- Upper half of a lift propeller's hub, holding two swinging blades down on a lower yoke.
- Rests on the yoke's central block, 41 diameter, whose top is 11 mm above the yoke's arms. Those arms are 28 wide, round-ended, 100 long overall.
- Four M4 screws, evenly spaced on a 32 circle and at 45 degrees to the arms' centre line, pass down through it into the motor.
- Two 8 mm shoulder bolts, 36 either side of the axis, carry the blades and must fit without play.
- The motor's 10 mm centring stub comes up through the middle.
- At 5,150 rpm each blade loads this half with about 3.2 kN outward and 23 N m of bending.
- Rain and dust.
- 240 needed a year.

Nothing here needs depth, so a flat plate will do, cut by laser from 7075-T6. At the blade bolts it is 28 - 8 = 20 mm wide. With 6 mm of thickness, 23 N m gives 190 MPa and the outward pull 27 more, under half of what the alloy yields at. A 4 mm plate would see over 400 from the same bending, too near the limit for a part that is loaded on every flight.

The outline repeats the yoke's: round-ended arms 100 mm long, and a 46 mm disc in the middle that covers the block and leaves metal outside the screws.

The two bolt holes are reamed to 8 mm after cutting, since a laser's edge is too rough to share load evenly with the yoke. The rest are clearance holes: 4.5 mm for the screws and 10.4 for the stub, so only the bolts locate the plate. It is tumbled to break the edges and painted black.

CAD program (CadQuery, mm):

```python
"""Propeller cap."""

import cadquery as cq

BLADE_BOLT = 36
HUB_CIRCLE = 32
HUB_CAP = 6
BLADE_PIN = 8


def hub_outline(thickness):
    """A flat piece that lies evenly about z = 0."""
    hub = cq.Workplane("XY").circle(23).extrude(thickness / 2, both=True)
    return (
        cq.Workplane("XY")
        .slot2D(2 * BLADE_BOLT + 28, 28)
        .extrude(thickness / 2, both=True)
        .union(hub)
        .edges("|Z")
        .filter(lambda e: abs(e.Center().x) < 25)
        .fillet(8)
    )


result = (
    hub_outline(HUB_CAP)
    .faces(">Z")
    .workplane(origin=(0, 0, 0))
    .hole(10.4)
    .polarArray(HUB_CIRCLE / 2, 45, 360, 4)
    .hole(4.5)
    .pushPoints([(-BLADE_BOLT, 0), (BLADE_BOLT, 0)])
    .hole(BLADE_PIN)
)
```
